- Wing rib of a model aeroplane, 255 mm out from the centre, at the outer end of the landing gear's mounting block. One in each panel, 100 a year.
- Datum: y forward from the wing's trailing edge, z from the chord plane.
- Outer surface, symmetric, y/±z: −10/0, 118/16.0, 170/19.6, 211/19.6, 244/16.4, 264/11.4, with gently rounded corners. The skins are 0.6 mm thick.
- Trailing strip ends at y 12; leading edge begins at y 264.
- Spar caps 8 x 3 mm under both skins at y 187.4, swept back 10.8°, with a 1.5 mm web between.
- Rear caps 6 x 2 mm under both skins at y 43.
- Tube, 14 mm diameter, at y 150, z −1.45.
- Gear block, 22 mm wide, centred on y 228, top at z −9.4. A stiffener beside the rib shares its load.
- A servo lead with a 9 x 3 mm plug passes at y 72.
- Loads: 10 N of lift at 6 g, and about 30 N from the wheel in a hard landing.

Lift asks little of this rib, so it can be 2 mm cedar, cut on the laser. The landing gear decides where wood must stay.

From the tube forward I leave the rib whole. The gear notch already takes the lower part between y 217 and 239, and the wheel's load has to pass round it to the spar. The only window lies behind the tube, from y 64 to 136, with a 4.5 mm rim. It saves weight and lets the servo lead and its plug through.

The notches are open, so caps and gear block go in from outside. The web's slot runs from mid-height to the top: rib and web are halved into each other, and neither is cut through. Spar notch and web slot are widened for the sweep across 2 mm of thickness. The tube's hole is 14.2 mm, so the rib threads on and is then glued.

CAD program (FreeCAD, mm):

```python
"""Rib 5. The solid lies flat: its x is the brief's y, its y is the brief's z, and its thickness lies half to each side of z = 0."""

import math
import FreeCAD as App
import Part
from FreeCAD import Vector

GLUE = 0.05  # glue line
DIHEDRAL = 1
WING_APEX = 1290  # where the taper would run out
WING_SECTION = ((-10, 0), (150, 20), (214, 24.5), (266, 24.5), (307, 20.4), (332, 14.2))  # upper half of a symmetric 14% section
WING_RADII = (500, 300, 180, 40)  # the skin is bent over these at the section's corners
WING_TAIL = -1  # fixed trailing edge
WING_END = 712  # where the tip block begins
SKIN = 0.6
RIBS = ((40, 2), (95, 2), (149, 2), (202, 2), (255, 2), (310, 2), (362, 2), (442, 2), (509, 2), (576, 2), (643, 2), (711, 2))  # station and thickness
RIB_RIM = 4.5  # left round a rib's windows
SPAR_Y, SPAR_W, SPAR_T, WEB_T = 236, 8, 3, 1.5  # main spar at the root, its caps and web
REAR_CAP_Y, REAR_CAP_W, REAR_CAP_T = 43, 6, 2
TAIL_STRIP = (WING_TAIL, 12)  # wedge that closes the trailing edge
TUBE_D = 14
TUBE_Y = 150
TUBE_Z = 3
LEAD_Y = 72
GEAR_X, GEAR_Y, GEAR_Z, GEAR_TILT, GEAR_BLOCK = 202, 228, -20.9, 1.6, (110, 22, 10)  # grooved block

number = 5
x, thick = RIBS[number - 1]


def along(points, y):
    """Height at y of the broken line through points."""
    (y0, z0), (y1, z1) = next(((a, b) for a, b in zip(points, points[1:]) if y <= b[0]), points[-2:])
    return z0 + (z1 - z0) * (y - y0) / (y1 - y0)


def patch(x0, y0, x1, y1):
    """A cutter through the rib, rectangular from corner to corner."""
    return Part.makeBox(abs(x1 - x0), abs(y1 - y0), 2 * thick, Vector(min(x0, x1), min(y0, y1), -thick))


def at(x, y, z=0):
    """The point (y, z) of the root section, carried out to the station x."""
    size = 1 - x / WING_APEX
    tail = WING_SECTION[0][0]
    return Vector(x, tail + (y - tail) * size, z * size)


def half(x, y):
    """Half the thickness."""
    return along([tuple(at(x, *corner))[1:] for corner in WING_SECTION], y)


def ruling(y, z=0):
    return (at(WING_END, y, z) - at(0, y, z)).normalize()


def flats(inset):
    """The planes of the upper skin from tail to nose, as origin and normal, facing out."""
    planes = []
    for (y0, z0), (y1, z1) in zip(WING_SECTION, WING_SECTION[1:]):
        normal = ruling(y0, z0).cross(Vector(0, y1 - y0, z1 - z0)).normalize()
        planes.append((Vector(0, y0, z0) - normal * inset, normal))
    return planes


def section(x, rear, inset):
    """The section at station x between rear and the leading edge strip, inset from the outside."""
    planes = flats(inset)

    def skin_point(plane, y):
        origin, normal = plane
        z = origin.z - (normal.x * (x - origin.x) + normal.y * (y - origin.y)) / normal.z
        return Vector(y, z, -thick / 2)

    front = at(x, WING_SECTION[-1][0]).y - GLUE
    first = last = skin_point(planes[0], rear)
    upper = []
    for corner, radius, (_, a), (_, b) in zip(WING_SECTION[1:], WING_RADII, planes, planes[1:]):
        line = ruling(*corner)
        centre = Vector(0, *corner) - (a + b) * (radius / (1 + a.dot(b)))
        arc = []
        for normal in (a, (a + b).normalize(), b):
            p = centre + normal * (radius - inset)
            p = p + line * ((x - p.x) / line.x)
            arc.append(Vector(p.y, p.z, -thick / 2))
        upper.append(Part.LineSegment(last, arc[0]).toShape())
        upper.append(Part.Arc(*arc).toShape())
        last = arc[-1]
    end = skin_point(planes[-1], front)
    upper.append(Part.LineSegment(last, end).toShape())

    lower = [edge.mirror(Vector(0, 0, 0), Vector(0, 1, 0)) for edge in reversed(upper)]
    front_edge, rear_edge = [Part.LineSegment(p, Vector(p.x, -p.y, p.z)).toShape() for p in (end, first)]
    return Part.Face(Part.Wire(upper + [front_edge] + lower + [rear_edge]))


SPAR_SWEEP = math.atan((SPAR_Y - WING_SECTION[0][0]) / WING_APEX)
TAIL_SLOPE = math.degrees(math.atan2(WING_SECTION[1][1], WING_SECTION[1][0] - WING_SECTION[0][0]))


def under_cap(x):
    return at(x, SPAR_Y, WING_SECTION[2][1]).z - SKIN - SPAR_T - 2 * GLUE


def rear_cap_notch(side):
    depth = SKIN + GLUE + REAR_CAP_T / 2
    slope = math.radians(TAIL_SLOPE)
    y = REAR_CAP_Y + depth * math.sin(slope)
    z = side * (half(0, REAR_CAP_Y) - depth * math.cos(slope))
    width, height = REAR_CAP_W + 2 * GLUE, REAR_CAP_T + 2 * GLUE
    notch = patch(-width / 2, -height / 2, width / 2, height / 2)
    notch.rotate(Vector(0, 0, 0), Vector(0, 0, 1), side * TAIL_SLOPE)
    notch.translate(Vector(y, z, 0))
    return notch


def spar_notches(x, thick):
    y, width = at(x, SPAR_Y).y, SPAR_W / math.cos(SPAR_SWEEP) + thick * math.tan(SPAR_SWEEP) + 3 * GLUE
    return [patch(y - width / 2, side * under_cap(x + thick / 2), y + width / 2, side * 40) for side in (1, -1)]


def web_slot(x, thick):
    """The web drops in from above."""
    y, width = at(x, SPAR_Y).y, WEB_T / math.cos(SPAR_SWEEP) + thick * math.tan(SPAR_SWEEP) + 2 * GLUE
    return patch(y - width / 2, -GLUE, y + width / 2, 40)


def gear_notch(x, thick):
    top = GEAR_Z + GEAR_BLOCK[2] + (x + thick / 2 - GEAR_X) * math.tan(math.radians(GEAR_TILT)) + GLUE
    return patch(GEAR_Y - GEAR_BLOCK[1] / 2 - GLUE, -40, GEAR_Y + GEAR_BLOCK[1] / 2 + GLUE, top)


def rib_window(x, rear, front):
    ends = [(y, half(x, y) - SKIN - RIB_RIM) for y in (rear, front)]
    radius = min(0.8 * ends[0][1], 0.8 * ends[1][1], 5)
    corners = [Vector(y, z, -thick) for y, z in ends] + [Vector(y, -z, -thick) for y, z in ends[::-1]]
    window = Part.Face(Part.makePolygon(corners + corners[:1])).extrude(Vector(0, 0, 2 * thick))
    return window.makeFillet(radius, [e for e in window.Edges if e.BoundBox.ZLength > thick])


spar = at(x, SPAR_Y).y
rear = TAIL_STRIP[1]

rib = section(x + thick / 2, rear + GLUE, SKIN + GLUE).extrude(Vector(0, 0, thick))

tube_z = TUBE_Z - x * math.sin(math.radians(DIHEDRAL))
cutters = spar_notches(x, thick)
cutters.append(web_slot(x, thick))
cutters.append(Part.makeCylinder(TUBE_D / 2 + 0.1, 2 * thick, Vector(TUBE_Y, tube_z, -thick)))
cutters += [rear_cap_notch(side) for side in (1, -1)]
cutters.append(gear_notch(x, thick))
cutters.append(rib_window(x, LEAD_Y - 8, min(TUBE_Y - TUBE_D, spar - 12)))

for cutter in cutters:
    rib = rib.cut(cutter)

result = rib.removeSplitter()
Part.show(result)
```
